A short 20 mm shaft in a robot's wrist carries a mitre gear at its inner end and a spur gear at its outer end, turns at 2,160 rpm with up to 60 N m, and needs a holder for its two 20 × 42 × 12 bearings that can be built up on a bench. Measured outward from the mitre gears' apex, the bearings lie at 40 to 52 and 112 to 124 mm; the iron housing offers a cored space of 60 mm up to 92 mm, a 58 mm H7 bore from there to 124 mm, and then a flat face 92 mm across with four M5 threads on a 71 mm circle. The spur gear meets the outer bearing's inner ring at 124 mm with a 25 mm nose; its 36 mm hub starts at 125 mm and its disc, 130 mm across, at 132 mm, all in grease, and 150 holders a year are called for.

The bearings must line up with each other, so both seats belong in one sleeve. It is turned from C45, and the seats are ground in one holding.

The sleeve runs from 40 to 130 mm. Its inner part is 56 mm across, 2 mm clear of the cored wall, and leaves 7 mm round the bearing. A spigot of 57.96 mm centres it in the housing's bore. Between the seats a 36 mm bore leaves a shoulder for each outer ring.

The spur gear leaves little height for the flange. At 6 mm thick, it ends 2 mm below the turning disc. Screw heads would strike the gear, so the four M5 screws are countersunk. The outer bearing's bore runs on through the flange at 42 mm, which gives the gear's hub 3 mm of room all round. The 86 mm flange fits the milled face with 3 mm to spare.

The part in CadQuery (millimetres):

```python
"""Cross cartridge."""

import cadquery as cq

fit = 0.04  # off a spigot in its pilot bore
press = 0.012
edge = 0.5
screw_d = 5
screw_clear = 5.5

small_mitre_back = 40
bearing_outer, bearing_width = 42, 12  # BEARING 6004
carrier_d = 58  # the housing's bore for the spigot
case_in = -92
case_floor = -124

seat_r = (bearing_outer - press) / 2
bore_r = 36 / 2
body_r = 56 / 2
spigot_r = (carrier_d - fit) / 2
flange_r = 86 / 2

bottom = small_mitre_back
top = 6 - case_floor
lower_seat = bottom + bearing_width
upper_seat = -case_floor - bearing_width

# The half section, as (radius, z)
outside = [
    (body_r - edge, bottom),
    (body_r, bottom + edge),
    (body_r, -case_in),
    (spigot_r, -case_in),
    (spigot_r, -case_floor),
    (flange_r - edge, -case_floor),
    (flange_r, -case_floor + edge),
    (flange_r, top - edge),
    (flange_r - edge, top),
]
inside = [
    (seat_r + edge, top),
    (seat_r, top - edge),
    (seat_r, upper_seat),
    (bore_r + edge, upper_seat),
    (bore_r, upper_seat - edge),
    (bore_r, lower_seat + edge),
    (bore_r + edge, lower_seat),
    (seat_r, lower_seat),
    (seat_r, bottom + edge),
    (seat_r + edge, bottom),
]

piece = (
    cq.Workplane("XZ")
    .polyline(outside + inside)
    .close()
    .revolve(360, (0, 0, 0), (0, 1, 0))
)

# ISO 10642
result = (
    piece.copyWorkplane(cq.Workplane("XY", origin=(0, 0, top)))
    .polarArray(71 / 2, 45, 360, 4)
    .cskHole(screw_clear, 2 * 1.12 * screw_d, 90)
)
```
